Main body of an indoor control cabinet, 100 a year. Datum: middle of its floor's underside, z up, mm.

Two trays, 497 × 244.5, are welded in flush to close the ends at x = ±250. The middle 449.6 of each tray's top flange stands 1.5 higher, at z = 247.5, so that the lid seats there too; it needs a gap of 450 in the shell's top. A lid 480 square seats at z = 247.5, with M4 screws at (0/±200, ±233).

Through the floor: M6 screws to the machine at (±170, ±200), a Ø56 cable hole at the centre and a Ø24 clearance hole at (−130, −3). Six M5 standoffs at (±210, 0/±210) carry a 440 square plate, about 17 kg with its equipment, which goes in from above.

Filter units need 125 square openings with M4 screws on a 136 square, centred at z = 138: at x = 155 in the −y wall and x = −155 in the +y wall. An earth bar takes M4 screws in the −y wall at x = −160, z = 130 and 170.

One sheet makes the floor, two walls and two lips with four bends; the welded trays close the rest. This leaves only the end joints to weld. DC01 bends and spot-welds easily, and 1.5 mm carries the 17 kg on six standoffs spread over the floor.

The outside is 500 mm wide and 247.5 mm high, which takes the trays inside the sheet's thickness, all but their raised flanges; these lie between the lips, with 0.2 mm to spare at each end. The lips are 25 mm wide. They stiffen the top edges, give the lid its seat and leave a 450 mm opening, so the 440 mm equipment plate passes.

Sheet this thin holds too little thread, so the lid and standoff holes are cut for pressed-in parts: 5.4 mm for M4 clinch nuts and 7.1 mm for standoffs. All holes are laser-cut flat, before bending.

The two filter openings sit diagonally opposite each other, so air crosses the whole cabinet. The end edges are broken 0.3 mm by hand after welding.

The model, in CadQuery:

```python
"""Cabinet shell."""

import cadquery as cq

CLEARANCE = {3: 3.4, 4: 4.5, 5: 5.5, 6: 6.6, 8: 9, 12: 13.5}
CLINCH = {3: (4.2, 6.3, 1.5), 4: (5.4, 7.9, 2)}  # shank, body, height
STANDOFF = {3: 4.2, 5: 7.1}
CAB_W = 500
CAB_H = 250
CAB_T = 1.5
CAB_LIP = 25
LID_T = 2.5
SHEET_EDGE = 0.3
WALL_H = CAB_H - LID_T
LID_SCREWS = [(x, y) for x in (-200, 0, 200) for y in (-233, 233)]
CAB_SCREWS = [(x, y) for x in (-170, 170) for y in (-200, 200)]
VENT_CUT = 125
VENT_PITCH = 136
VENT_X = 155
VENT_Z = 138
EARTH_X, EARTH_Z = -160, (130, 170)
RISER_D = 56
BASE_EARTH_AT = (-130, -3)
BASE_EARTH_D = 24
PANEL_SCREWS = [(x, y) for x in (-210, 210) for y in (-210, 0, 210)]

# the bent sheet; each bend has an inner radius of one thickness
inside = (
    cq.Workplane("XY", origin=(0, 0, CAB_T))
    .box(CAB_W, CAB_W - 2 * CAB_T, WALL_H - 2 * CAB_T, centered=(True, True, False))
    .edges("|X")
    .fillet(CAB_T)
)
opening = cq.Workplane("XY", origin=(0, 0, WALL_H - 2 * CAB_T)).box(
    CAB_W, CAB_W - 2 * CAB_LIP, 2 * CAB_T, centered=(True, True, False)
)
shell = (
    cq.Workplane("XY")
    .box(CAB_W, CAB_W, WALL_H, centered=(True, True, False))
    .edges("|X")
    .fillet(2 * CAB_T)
    .cut(inside)
    .cut(opening)
)

# both ends are broken by hand, when the corner welds are dressed
shell = shell.faces("|X").edges().chamfer(SHEET_EDGE)

for points, z, d in (
    (CAB_SCREWS, CAB_T, CLEARANCE[6]),
    (PANEL_SCREWS, CAB_T, STANDOFF[5]),
    ([(0, 0)], CAB_T, RISER_D),
    ([BASE_EARTH_AT], CAB_T, BASE_EARTH_D),
    (LID_SCREWS, WALL_H, CLINCH[4][0]),
):
    holes = cq.Workplane("XY", origin=(0, 0, z)).pushPoints(points).circle(d / 2).extrude(-CAB_T)
    shell = shell.cut(holes)

vent = (
    cq.Workplane("XZ", origin=(VENT_X, -CAB_W / 2, VENT_Z))
    .rect(VENT_CUT, VENT_CUT)
    .rarray(VENT_PITCH, VENT_PITCH, 2, 2)
    .circle(CLEARANCE[4] / 2)
    .extrude(-CAB_T)
)
shell = shell.cut(vent).cut(vent.rotate((0, 0, 0), (0, 0, 1), 180))

earth = (
    cq.Workplane("XZ", origin=(0, -CAB_W / 2, 0))
    .pushPoints([(EARTH_X, z) for z in EARTH_Z])
    .circle(CLEARANCE[4] / 2)
    .extrude(-CAB_T)
)
shell = shell.cut(earth)

result = shell
```
